- Job: carries a servo motor on its machine, and holds the front bearing, shaft seal and brake. Stations run rearward from the flange face.
- Machine: IEC FF165, spigot 130 j6 × 3.5; four M10 studs on a 165 circle, on the diagonals, nuts behind the flange.
- Housing: 142 square, end face at 56, register bore 135, 8.2 deep. Four M6 tie rods in line with the studs; nuts bear at 48. An O-ring 132 × 1.5 on the pilot seals the joint, in a recess in the housing's end, 139 across and 1.15 deep.
- Bearing 52 × 15, from 15 to 30. Seal 42 × 7, from 6.5 to 13.5, on a 30 mm sleeve that turns in the hub.
- Brake: 90 across, from 32 back; its nose clamps the bearing. A socket on its rim, at 225°, reaches radius 60.7 from 46 to 59. Four M5 screws, with a sealing coat under the head, on a 62 circle, on the level and upright axes; 4 mm dowel at radius 31, at 225° seen from behind.
- M8 lifting eye on top.
- Loads: 1.02 kN radial and 260 N axial at the bearing; 32 N m.
- Coolant splash. 5,000 a year.
- Pressure castings: 7 mm solid at most.

The flange is a solid 11 mm, too thick for pressure casting here, so the shield is poured in A356 in a gravity die with slides for the neck. The four tie-rod nut seats aren't cast, since they would stop those slides: a 12 mm seat flat at 48, on a face that leans back to 48.14 at the seat's inner edge, is an undercut of 0.14 mm. Instead I cast the plate's face 1 mm further forward, which gives the cutter at least 0.6 mm to take off. The seats are then spot-faced 13 across at 48, with a back spot-facer through the rod holes, since the flange's 11 mm holes don't let a cutter of that size in from the front.

The neck is an octagon, 137 across flats. On the diagonals its faces stand 68.5 from the axis and the studs 82.5, which leaves 14 mm for an M10 nut and spanner. A square neck would fill those corners.

Solid metal from spigot to bearing would be a heavy lump that cools slowly. I recess the front face to station 12.5 and cast a groove down to 20 just inside the spigot, with about 4 mm of wall behind each. Sixteen ribs tie the hub to the ring; they widen to 4 mm at the floor, so that they fill and draw.

The bearing seat and the 134.96 pilot are turned in one clamping, and the spigot from that pilot, so all three share an axis. The boss ends at 31.7, 0.3 short of the brake body, so the brake's nose reaches the bearing first.

CAD program (FreeCAD, mm):

```python
"""Front shield."""

import FreeCAD as App
import Part
from FreeCAD import Vector
from math import cos, hypot, radians, sin, tan

FRAME, CORNER_R = 142, 22
FLANGE, FLANGE_R = 11, 10
BOLT_CIRCLE, BOLT_HOLE, BOLT_MOUTH = 165, 11, 12
SPIGOT_D, SPIGOT_H, SPIGOT_BORE = 130, 3.5, 124
NECK_AF, NECK_END_Z, NECK_RIB, NECK_FILLET = 137, 48, 4.5, 2
HOUSING_Z = 56
HALF, BOLT_R = FRAME / 2, BOLT_CIRCLE / 2
SQUARE, DIAGONAL = (0, 90, 180, 270), (45, 135, 225, 315)
FRONT_STOCK = 1
LEAD_IN = 0.5
SLIDE_DRAFT, CORE_DRAFT, RIB_DRAFT = 1, 1.5, 3  # degrees
HUB_D, HUB_Z, HUB_BORE, FLOOR_Z = 48.5, 4, 31.5, 12.5
RING_R, RING_CROWN = 54, 2
GROOVE_FLOOR_Z, FRONT_WALL, BRIDGE_POCKET, BRIDGE_POCKET_R = 20, 4, (6, 12), 57.5
RIB_ANGLES, RIB_Z, RIB_KNEE_R, RIB_BLEND = (15, 35, 55, 75), 6.5, 47, 1.6
RIB_W = 2.6  # at the tips, and 4 at the roots, so that a poured die fills them
GROOVE_RIB_Z, BRIDGE_W, BRIDGE_Z = 3, 18, -1
PAD_R, PAD_Z = 38.5, 8
FACE_SCREW_R, FACE_SCREW_SEAT, FACE_SCREW_HOLE = 31, 10, 5.5
CAP_X = -19
CAP_Z = 26
LIFT_THREAD, LIFT_BOSS = 8, (14, 49)  # the boss: width and height of its underside
REGISTER_D = 135
REGISTER_PLAY = 0.04
FRONT_PILOT_L = 8
PILOT_BORE = 125
ROD_HOLE = 6.6
CHANNEL_ANGLE = DIAGONAL[2]
NUT_SEAT_D = 13  # spot-faced from behind, since a cast seat would stop the slides
FRONT_BEARING, FRONT_BEARING_Z = (25, 33.6, 52, 15), 15
SEAL_D = 42
SEAL_Z = 6.5
BRAKE_Z = 32
DOWEL_D = 4
DOWEL_GRIP = 7
BOSS_END_Z = BRAKE_Z - 0.3  # the brake body stays off the boss, so that its nose clamps the bearing
LIFT_TAP = (6.8, 15.5, LIFT_THREAD, 13.5)

ORIGIN = Vector(0, 0, 0)
X, Y, Z = Vector(1, 0, 0), Vector(0, 1, 0), Vector(0, 0, 1)


def polar(r, angle):
    return r * cos(radians(angle)), r * sin(radians(angle))


def slope(angle):
    return tan(radians(angle))


def drill_point(d):
    return d / 2 / slope(70)


def outline(corners, across=X, up=Y):
    """A face through corners (x, y) or (x, y, radius)."""
    points = [across * c[0] + up * c[1] for c in corners]
    ends, arcs = [], []
    for i, corner in enumerate(corners):
        p = points[i]
        if len(corner) > 2 and corner[2] > 0:
            radius = corner[2]
            a = (points[i - 1] - p).normalize()
            b = (points[(i + 1) % len(points)] - p).normalize()
            half = a.getAngle(b) / 2
            first, last = p + a * (radius / tan(half)), p + b * (radius / tan(half))
            middle = p + (a + b).normalize() * (radius / sin(half) - radius)
            ends.append((first, last))
            arcs.append(Part.Arc(first, middle, last).toShape())
        else:
            ends.append((p, p))
            arcs.append(None)
    edges = []
    for i, arc in enumerate(arcs):
        first, last = ends[i - 1][1], ends[i][0]
        if (last - first).Length > 1e-6:
            edges.append(Part.LineSegment(first, last).toShape())
        if arc is not None:
            edges.append(arc)
    return Part.Face(Part.Wire(edges))


def half_section(corners):
    """The face (radius, z) that a round piece is revolved from."""
    return outline(corners, X, Z)


def turned(corners):
    """A round piece about the z axis."""
    return half_section(corners).revolve(ORIGIN, Z, 360)


def around(shape, angles, r=0):
    """Copies of a shape, moved out by r and turned about the z axis."""
    return [shape.translated(Vector(r, 0, 0)).rotated(ORIGIN, Z, angle) for angle in angles]


def rounded_rectangle(length, width, radius):
    x, y = length / 2, width / 2
    return outline([(x, y, radius), (-x, y, radius), (-x, -y, radius), (x, -y, radius)])


def drafted_block(length, width, radius, depth, draft):
    """A rounded block from z = 0 down to -depth, where it is wider by its draft."""
    grow = depth * slope(draft)
    top = rounded_rectangle(length, width, radius).OuterWire
    foot = rounded_rectangle(length + 2 * grow, width + 2 * grow, radius + grow).OuterWire
    return Part.makeLoft([top, foot.translated(Vector(0, 0, -depth))], True, True)


def blind_hole(d, depth, thread=0, thread_depth=0):
    """A drilled hole along -z, tapped to thread_depth if a thread is given."""
    mouth = [(thread / 2, 0), (thread / 2, -thread_depth), (d / 2, -thread_depth)] if thread else [(d / 2, 0)]
    return turned([(0, 0), *mouth, (d / 2, -depth), (0, -depth - drill_point(d))])


def pilot_section(face, way, length):
    """A shield's pilot, from the joint face to its tip: (radius, z)."""
    r = (REGISTER_D - REGISTER_PLAY) / 2
    return [(r, face), (r, face + way * (length - LEAD_IN)), (r - LEAD_IN, face + way * length)]


def rib_blade(start, end, top, bottom, width, blend=0):
    """A drafted blade along x, from z = top to z = bottom; with blend, it is filleted into a floor there."""
    a, b = width / 2, width / 2 + (bottom - top) * slope(RIB_DRAFT)
    side = [(a, top), (b, bottom, blend), (b + blend, bottom), (b + blend, bottom + 1)] if blend else [(a, top), (b, bottom)]
    section = outline([*side, *[(-y, *rest) for y, *rest in reversed(side)]], Y, Z)
    return section.translated(Vector(start, 0, 0)).extrude(Vector(end - start, 0, 0))


def face_rib():
    """A rib from the hub that sweeps up into the ring."""
    start, root = HUB_D / 2 - 1, FLOOR_Z + 1
    blade = rib_blade(start, RING_R, -1, FLOOR_Z + 0.05, RIB_W, RIB_BLEND)
    crest = half_section([(start, RIB_Z), (RIB_KNEE_R, RIB_Z, 9), (RING_R - 1, 0), (RING_R, 0), (RING_R, root), (start, root)])
    reach = RIB_W + RIB_BLEND
    rib = blade.common(crest.translated(Vector(0, -reach, 0)).extrude(Vector(0, 2 * reach, 0)))
    return rib.makeFillet(1.2, [e for e in rib.Edges if e.CenterOfMass.z < RIB_Z + 0.1 and e.BoundBox.XLength > 1.1])


def groove_rib():
    rib = rib_blade(RING_R + 1, SPIGOT_BORE / 2 + 1, GROOVE_RIB_Z, GROOVE_FLOOR_Z + 1, RIB_W)
    return rib.makeFillet(1.1, [e for e in rib.Edges if e.BoundBox.XLength > 1 and e.CenterOfMass.z < GROOVE_RIB_Z + 0.1])


DOWEL_AT = polar(FACE_SCREW_R, CHANNEL_ANGLE)


def front_casting():
    """The front shield as it leaves the die, with stock on its faces and seats, and a skin across the hub's bore."""
    neck, far = NECK_AF / 2, BOLT_R + 20
    fall, groove_draft = slope(SLIDE_DRAFT), GROOVE_FLOOR_Z * slope(RIB_DRAFT)
    tip, back, pilot_tip = -SPIGOT_H - FRONT_STOCK, HOUSING_Z + FRONT_STOCK, HOUSING_Z + FRONT_PILOT_L + FRONT_STOCK
    wall_z, under_groove, boss_end = FLOOR_Z + FRONT_WALL, GROOVE_FLOOR_Z + FRONT_WALL, BOSS_END_Z + FRONT_STOCK
    seat, seal, ring_in, ring_out = FRONT_BEARING[2] / 2, SEAL_D / 2, RING_R - RING_CROWN, RING_R + RING_CROWN
    plate_z = NECK_END_Z - FRONT_STOCK  # stock for the nut seats

    # Flange, octagonal neck and rear plate; the faces that the slides form lean by their draft
    flange = rounded_rectangle(FRAME, FRAME, FLANGE_R).translated(Vector(0, 0, -FRONT_STOCK))
    flange = flange.extrude(Vector(0, 0, FLANGE + FRONT_STOCK + 1))
    plate = rounded_rectangle(FRAME, FRAME, CORNER_R).translated(Vector(0, 0, plate_z - 1))
    plate = plate.extrude(Vector(0, 0, back - plate_z + 1))
    shield = flange.fuse(plate).cut(turned([
        (0, FLANGE + 1), (neck - 5, FLANGE + 1), (neck - 5, FLANGE + 5 * fall), (far, FLANGE - (far - neck) * fall), (far, plate_z + (far - neck) * fall),
        (neck - 5, plate_z - 5 * fall), (neck - 5, plate_z - 1), (0, plate_z - 1)]))
    octagon = outline([polar(neck / cos(radians(22.5)), 22.5 + 45 * i) for i in range(8)])
    shield = shield.fuse(octagon.extrude(Vector(0, 0, HOUSING_Z))).removeSplitter()
    # The flat on +x keeps its sharp corners
    corners = [e for e in shield.Edges
               if e.Length > 40 and FLANGE - 1 < e.CenterOfMass.z < NECK_END_Z + 1
               and hypot(e.CenterOfMass.x, e.CenterOfMass.y) < neck + 1 and e.CenterOfMass.x < neck - 5]
    shield = shield.makeFillet(NECK_FILLET, corners)
    root = (NECK_RIB + 1) / 2
    crest = root - 4 / slope(82)
    neck_rib = outline([(HALF - 4, -root), (HALF, -crest), (HALF, crest), (HALF - 4, root)])
    neck_rib = neck_rib.translated(Vector(0, 0, 1)).extrude(Vector(0, 0, HOUSING_Z - 2))
    shield = shield.fuse(around(neck_rib, SQUARE)).removeSplitter()

    # Spigot and pilot
    shield = shield.fuse([
        turned([(0, tip), (SPIGOT_D / 2 + FRONT_STOCK, tip), (SPIGOT_D / 2 + FRONT_STOCK + 0.2, -FRONT_STOCK), (0, -FRONT_STOCK)]),
        turned([(0, back), (REGISTER_D / 2 + FRONT_STOCK + 0.2, back), (REGISTER_D / 2 + FRONT_STOCK, pilot_tip), (0, pilot_tip)]),
    ]).removeSplitter()

    # Brake room, bearing boss, and the bosses of screws, dowel and lifting thread
    room = PILOT_BORE / 2
    shield = shield.cut(turned([
        (0, pilot_tip), (0, boss_end), (seat + 4, boss_end), (seat + 4.8, wall_z, 1.5), (ring_in - 0.5, wall_z, 1.5), (ring_in + 1.5, under_groove, 1.5),
        (room - (pilot_tip - under_groove) * slope(CORE_DRAFT), under_groove, 0.8), (room, pilot_tip)]))
    boss_h = boss_end - wall_z + 1
    grow = boss_h * slope(RIB_DRAFT)
    screw_boss = Part.makeCone(5 + grow, 5, boss_h, Vector(0, 0, wall_z - 1))
    dowel_boss = Part.makeCone(DOWEL_D + grow, DOWEL_D, boss_h, Vector(*DOWEL_AT, wall_z - 1))
    lift_boss = drafted_block(LIFT_BOSS[0], 16, 3, boss_h, RIB_DRAFT).translated(Vector(CAP_X, LIFT_BOSS[1] + 8, boss_end))
    shield = shield.fuse([*around(screw_boss, SQUARE, FACE_SCREW_R), dowel_boss, lift_boss]).removeSplitter()
    skin, ledge = SEAL_Z + FRONT_STOCK, FRONT_BEARING_Z + FRONT_STOCK
    shield = shield.cut(turned([
        (0, skin), (seal - 1.4, skin, 1.5), (seal - 0.9, ledge), (seat - 1.6, ledge, 1.5), (seat - 0.9, boss_end), (0, boss_end)]))

    # Recessed face: hub, floor, ring, and the deep groove that keeps heat from the spigot
    shield = shield.cut(turned([
        (0, tip), (0, HUB_Z), (HUB_D / 2, HUB_Z, 0.5), (HUB_D / 2 + 1, FLOOR_Z, 1), (ring_in - 1.2, FLOOR_Z, 1.5), (ring_in, -RING_CROWN, 1.7), (ring_out, -RING_CROWN, 1.7),
        (ring_out + groove_draft, GROOVE_FLOOR_Z, 1.2), (SPIGOT_BORE / 2 - groove_draft, GROOVE_FLOOR_Z, 1.2), (SPIGOT_BORE / 2, tip)])).removeSplitter()
    rib_angles = [side + angle for side in SQUARE for angle in RIB_ANGLES]
    shield = shield.fuse([*around(face_rib(), rib_angles), *around(groove_rib(), [*rib_angles, 90])]).removeSplitter()
    pad = half_section([(HUB_D / 2 - 1, PAD_Z), (PAD_R, PAD_Z, 0.8), (PAD_R + 0.6, FLOOR_Z + 1), (HUB_D / 2 - 1, FLOOR_Z + 1)])
    pad = pad.revolve(ORIGIN, Z, 2 * RIB_ANGLES[0])
    shield = shield.fuse(around(pad, [side - RIB_ANGLES[0] for side in SQUARE])).removeSplitter()
    bridge = rib_blade(RING_R, SPIGOT_BORE / 2 + 1, BRIDGE_Z, GROOVE_FLOOR_Z + 1, BRIDGE_W)
    shield = shield.fuse(around(bridge, DIAGONAL)).removeSplitter()

    # The bridges are hollow from behind
    pocket = drafted_block(*BRIDGE_POCKET, 2, under_groove - BRIDGE_Z - FRONT_WALL, -2).translated(Vector(0, 0, under_groove))
    shield = shield.cut(around(pocket, DIAGONAL, BRIDGE_POCKET_R))
    pocket = drafted_block(2 * BRIDGE_POCKET[0], BRIDGE_POCKET[1], 2, under_groove - wall_z, -2).translated(Vector(0, 0, under_groove))
    shield = shield.cut(around(pocket, DIAGONAL, BRIDGE_POCKET_R - BRIDGE_POCKET[0] / 2))
    return shield.removeSplitter()


def front_bore():
    """End of the boss, bearing seat and seal seat (radius, z), from the inside out to the hub."""
    seat, seal = FRONT_BEARING[2] / 2, SEAL_D / 2
    return [(PAD_R, BOSS_END_Z), (seat + LEAD_IN, BOSS_END_Z), (seat, BOSS_END_Z - LEAD_IN), (seat, FRONT_BEARING_Z), (seal + LEAD_IN, FRONT_BEARING_Z), (seal, FRONT_BEARING_Z - LEAD_IN),
            (seal, SEAL_Z), (HUB_BORE / 2, SEAL_Z)]


far, spigot = BOLT_R + 20, SPIGOT_D / 2
pilot_tip = HOUSING_Z + FRONT_PILOT_L
shield = front_casting()
# Flange face and spigot
shield = shield.cut(turned([
    (RING_R + 4, -SPIGOT_H - 2), (far, -SPIGOT_H - 2), (far, 0), (spigot, 0), (spigot, LEAD_IN - SPIGOT_H),
    (spigot - LEAD_IN, -SPIGOT_H), (RING_R + 4, -SPIGOT_H)]))
# Joint face and pilot
shield = shield.cut(turned([
    (far, HOUSING_Z), *pilot_section(HOUSING_Z, 1, FRONT_PILOT_L), (RING_R, pilot_tip), (RING_R, pilot_tip + 2), (far, pilot_tip + 2)]))
# End of the boss, bearing seat, seal seat and hub bore
shield = shield.cut(turned([(0, BRAKE_Z + 2), (PAD_R, BRAKE_Z + 2), *front_bore(), (HUB_BORE / 2, 0), (0, 0)]))

bolt_hole = Part.makeCylinder(BOLT_HOLE / 2, FLANGE + 2, Vector(0, 0, -1))
shield = shield.cut(around(bolt_hole, DIAGONAL, BOLT_R))
bolt_mouth = Part.makeCone(BOLT_MOUTH / 2, BOLT_HOLE / 2, (BOLT_MOUTH - BOLT_HOLE) / 2)
shield = shield.cut(around(bolt_mouth, DIAGONAL, BOLT_R))
rod_hole = Part.makeCylinder(ROD_HOLE / 2, HOUSING_Z - NECK_END_Z + 1, Vector(0, 0, NECK_END_Z - 1))
shield = shield.cut(around(rod_hole, DIAGONAL, BOLT_R))
# Nut seats, spot-faced through the rod holes
nut_seat = Part.makeCylinder(NUT_SEAT_D / 2, FRONT_STOCK + 1, Vector(0, 0, NECK_END_Z - FRONT_STOCK - 1))
shield = shield.cut(around(nut_seat, DIAGONAL, BOLT_R))

screw_hole = Part.makeCylinder(FACE_SCREW_HOLE / 2, BRAKE_Z - PAD_Z + 1, Vector(0, 0, PAD_Z))
screw_seat = Part.makeCylinder(FACE_SCREW_SEAT / 2, FLOOR_Z - PAD_Z, Vector(0, 0, PAD_Z))
shield = shield.cut(around(screw_hole.fuse(screw_seat), SQUARE, FACE_SCREW_R))
shield = shield.cut(blind_hole(DOWEL_D, DOWEL_GRIP + 1).translated(Vector(*DOWEL_AT, BOSS_END_Z)))
lift_hole = blind_hole(*LIFT_TAP).rotated(ORIGIN, X, -90).translated(Vector(CAP_X, NECK_AF / 2, CAP_Z))
shield = shield.cut(lift_hole)

result = shield.removeSplitter()
Part.show(result)
```
